Red lamps behind a dark window make our robot's face. The window should hide the board when the lamps are off and let them shine when on.

Datum: head centre, x to the head's left, y up, z forward. The window is bonded behind an opening in the front shell. The shell's inside is a ball of 135 mm radius, centred at z = −3. The opening is a soft oval from y = −86 to 82 and x = ±123, and its widest points lie at z = 49 on the shell's inside. The lamp board, 136 × 126 with corners rounded to 3 mm, has its front at z = 87, and the lamps reach z = 92.

A microphone, 6 mm across, sits behind a 3 mm sound hole in the shell, in line from the ball's centre through (122, −22, 50).

It gets wiped daily and touched by children. 200 a year.

A window bonded inside a ball should be a piece of a slightly smaller ball, so the glue has an even gap all round. Its outer radius is 134.85 mm, which leaves 0.15 mm for adhesive.

Smoked acrylic does the hiding: the unlit board disappears and the red lamps show through. I form 3 mm sheet into a polished hollow mould, so that the glued outside takes its radius from the tool, then trim it. Down to z = 34 the dome has 1.57 times the area of its flat base, so the wall comes out at about 1.9 mm on average, close to the 2 mm drawn, and thinner at the crown.

The trim lines are straight, at y = 94 and −101 and at z = 34. That gives a bonding margin of 12 mm above the opening, 15 mm below it and about 15 mm at the sides, all out of sight. Inside, the board's corners stay about 5 mm clear of the dome, and the lamps have more.

On the left, one 6.2 mm hole square to the surface is for the microphone, directly behind the shell's sound hole. That leaves 0.1 mm all round for glue. A 6 mm hole would be no wider than the microphone, and forcing it in could crack the acrylic.

The model, in FreeCAD:

```python
"""Visor. It is bonded behind the head's opening."""

import FreeCAD as App
import Part
from FreeCAD import Vector

WALL = 3
GLUE_GAP = 0.15
HEAD_R = 138
HEAD_SHIFT = 3
VISOR_T, VISOR_TOP, VISOR_BOTTOM, VISOR_BACK = 2, 94, -101, 34
MICROPHONE_HOLE = (122, -22, 50)  # x, y, z of a point on the hole's axis, at the head's left
FAR = 2000
UP = Vector(0, 0, 1)  # along z, which points forward here


def room(low, high):
    """The box between two corners."""
    return Part.makeBox(*(b - a for a, b in zip(low, high)), Vector(*low))


def bore(point, way, diameter, depth=20):
    """A drill's room through a wall at that point."""
    start = point - Vector(way).normalize() * (depth / 2)
    return Part.makeCylinder(diameter / 2, depth, start, way)


def dome(radius):
    """The ball of a head shell: its centre lies behind the parting, z = 0."""
    return Part.makeSphere(radius, Vector(0, 0, -HEAD_SHIFT))


MICROPHONE_WAY = (Vector(*MICROPHONE_HOLE) + UP * HEAD_SHIFT).normalize()
MICROPHONE_BORE = (MICROPHONE_WAY * (HEAD_R - 1) - UP * HEAD_SHIFT, MICROPHONE_WAY, 3, 10)
VISOR_R, MICROPHONE_D = HEAD_R - WALL - GLUE_GAP, 6

visor = dome(VISOR_R).common(room((-FAR, VISOR_BOTTOM, VISOR_BACK), (FAR, VISOR_TOP, FAR)))
visor = visor.cut(dome(VISOR_R - VISOR_T))
visor = visor.cut(bore(MICROPHONE_BORE[0], MICROPHONE_WAY, MICROPHONE_D + 0.2, 16))  # with room for glue

result = visor
Part.show(result)
```
